This arm carries the left drive unit of a robot of 77 kg, laden, and lets its wheel follow the floor. Datum: middle of the pivot axis, x outward, y to the rear, z up, mm. 120 a year.

- Pivot: a 10 mm pin in a block 55.4 wide. Flanged bushes, 14 outside with 2 mm flanges, run on it; 0.6 of side play in all.
- Axle at y 250, z -34.5. The gearhead, 80 square, has its face at x 30, a 28 boss and M5 threads at ±33. Its 63 mm motor runs inward from there.
- The wheel's bearing housing sits outside, with four M4 threads on a 22 radius.
- A spring seat, tapped M6, stands above the axle at z 28.
- Travel is ±3.6°, limited by 22 mm buffers on a 10 mm post at y 320, with faces at z 3 and 49.
- The wheel pushes up with 185 N, 115 outboard. Drive torque is 6 N m.
- The floor lies at z -98, and the chassis opening reaches 54 either side of the axle.

One bent sheet can do it all: a channel over the motor, with the outer cheek deep enough to hold the gearhead. I laser cut 4 mm S355, bend it twice at 4 mm inside radius, and ream the 14 mm pivot holes in line through both cheeks. Inside, the channel is 60 wide, which takes block, flanges and play.

The deep cheek reaches 44 mm round the axle. With the arm level, it clears the chassis opening by 10 and the floor by 19.5. Behind the pivot the other cheek is only a 22 mm lip, so the motor passes 9 mm beneath it. The housing's screws are countersunk from inside, because the gearhead lies flat on that face.

The wheel's offset twists the channel with 185 x 0.115 = 21 N m. That makes about 33 MPa of shear, and about 1° of lean at full bump, which I accept for an open section that the motor can drop out of.

A 17 x 14 slot lets the stop post through as the arm swings.

The model, in FreeCAD:

```python
"""Left swing arm."""

import math

import FreeCAD as App
import Part
from FreeCAD import Vector

SIDES = (1, -1)  # left, right
CLEAR = {3: 3.4, 4: 4.5, 5: 5.5, 6: 6.6, 8: 9}
SINK = {4: 9.2, 5: 11.4}  # for ISO 10642 heads


def square(x, y):
    return [(sx * x, sy * y) for sy in (-1, 1) for sx in SIDES]


WHEEL_D = 127
AXLE_Z = WHEEL_D / 2
GEAR_BOLTS = square(33, 33)
GEAR_BOSS = 28
HOUSING_SCREWS = [(22, 0), (0, 22), (-22, 0), (0, -22)]
SWING_T, SWING_W, SWING_TOP, SWING_TAIL, SWING_LIP, SWING_EAR, SWING_THROAT, SWING_CHEEK = 4, 68, 126, 94, 22, 14, 4, 44
PIVOT_Y = -250
PIVOT_Z = 98
BUSH_D = 14
SWING_SECTION = [(s * (SWING_W - SWING_T) / 2, z - PIVOT_Z) for s, z in ((-1, PIVOT_Z - SWING_EAR), (-1, SWING_TOP - SWING_T / 2), (1, SWING_TOP - SWING_T / 2), (1, AXLE_Z - SWING_CHEEK))]
POST_Y = 70
POST_SLOT = (17, 14)


def rounded_face(corners):
    """A flat face from (point, radius) corners; radius 0 leaves the corner sharp."""
    arcs = []
    for i, (p, r) in enumerate(corners):
        if not r:
            arcs.append((p, p, p))
            continue
        a = (corners[i - 1][0] - p).normalize()
        b = (corners[(i + 1) % len(corners)][0] - p).normalize()
        half = a.getAngle(b) / 2
        reach = r / math.tan(half)
        middle = (a + b).normalize() * (r / math.sin(half) - r)
        arcs.append((p + a * reach, p + middle, p + b * reach))
    edges = []
    for i, (start, middle, end) in enumerate(arcs):
        if corners[i][1]:
            edges.append(Part.Arc(start, middle, end).toShape())
        edges.append(Part.LineSegment(end, arcs[(i + 1) % len(arcs)][0]).toShape())
    return Part.Face(Part.Wire(edges))


def bent_section(corners, t):
    """The section in XZ of a sheet whose middle runs through the corners; each square bend has an inner radius of one thickness."""
    points = [Vector(x, 0, z) for x, z in corners]
    runs = [(b - a).normalize() for a, b in zip(points, points[1:])]
    sides = [Vector(-run.z, 0, run.x) * (t / 2) for run in runs]
    shifts = [sides[0]] + [a + b for a, b in zip(sides, sides[1:])] + [sides[-1]]
    turns = [a.cross(b).y for a, b in zip(runs, runs[1:])]
    left = [0] + [1.5 * t + turn * t / 2 for turn in turns] + [0]
    right = [0] + [1.5 * t - turn * t / 2 for turn in turns] + [0]
    there = [(p + shift, r) for p, shift, r in zip(points, shifts, left)]
    back = [(p - shift, r) for p, shift, r in zip(points, shifts, right)]
    return rounded_face(there + back[::-1])


def rod(start, end, d):
    start, end = Vector(*start), Vector(*end)
    return Part.makeCylinder(d / 2, (end - start).Length, start, end - start)


s = 1

axle, tail = (-PIVOT_Y, AXLE_Z - PIVOT_Z), SWING_TAIL - PIVOT_Y
lip, low = SWING_TOP - SWING_LIP - PIVOT_Z, AXLE_Z - SWING_CHEEK - PIVOT_Z
deep = [(-SWING_EAR, -SWING_EAR), (SWING_EAR + 4, -SWING_EAR), (axle[0] - SWING_CHEEK, -SWING_THROAT), (axle[0] - SWING_CHEEK, low), (axle[0] + SWING_CHEEK, low), (axle[0] + SWING_CHEEK, lip), (tail, lip)]
shallow = [(-SWING_EAR, -SWING_EAR), (SWING_EAR + 4, -SWING_EAR), (3 * SWING_EAR, lip), (tail, lip)]

section = bent_section([(s * x, z) for x, z in SWING_SECTION], SWING_T)
sheet = section.translated(Vector(0, -tail, 0)).extrude(Vector(0, 3 * tail, 0))

cheeks = []
for side, edge in ((s, deep), (-s, shallow)):
    outline = edge + [(tail, 60), (-SWING_EAR, 60)]
    cheek = rounded_face([(Vector(0, y, z), 5 if z < 50 else 0) for y, z in outline])
    cheeks.append(cheek.extrude(Vector(side * SWING_W, 0, 0)))
arm = sheet.common(cheeks[0].fuse(cheeks[1]).removeSplitter())

cuts = [rod((-SWING_W, 0, 0), (SWING_W, 0, 0), BUSH_D)]

cuts.append(rod((0, *axle), (s * SWING_W, *axle), GEAR_BOSS + 2))
for y, z in GEAR_BOLTS:
    y, z = axle[0] + y, axle[1] + z
    cuts.append(rod((0, y, z), (s * SWING_W, y, z), CLEAR[5]))

for y, z in HOUSING_SCREWS:
    y, z = axle[0] + y, axle[1] + z
    cuts.append(rod((0, y, z), (s * SWING_W, y, z), CLEAR[4]))
    # 90 degree countersink from the inner face
    cuts.append(Part.makeCone(SINK[4] / 2, CLEAR[4] / 2, (SINK[4] - CLEAR[4]) / 2, Vector(s * (SWING_W / 2 - SWING_T), y, z), Vector(s, 0, 0)))

cuts.append(rod((0, axle[0], 0), (0, axle[0], 60), CLEAR[6]))

post_y = POST_Y - PIVOT_Y
r = POST_SLOT[1] / 2
half = POST_SLOT[0] / 2 - r
slot = Part.Wire([
    Part.LineSegment(Vector(r, post_y - half, 0), Vector(r, post_y + half, 0)).toShape(),
    Part.Arc(Vector(r, post_y + half, 0), Vector(0, post_y + half + r, 0), Vector(-r, post_y + half, 0)).toShape(),
    Part.LineSegment(Vector(-r, post_y + half, 0), Vector(-r, post_y - half, 0)).toShape(),
    Part.Arc(Vector(-r, post_y - half, 0), Vector(0, post_y - half - r, 0), Vector(r, post_y - half, 0)).toShape(),
])
cuts.append(Part.Face(slot).extrude(Vector(0, 0, 60)))

result = arm.cut(cuts).removeSplitter()
Part.show(result)
```
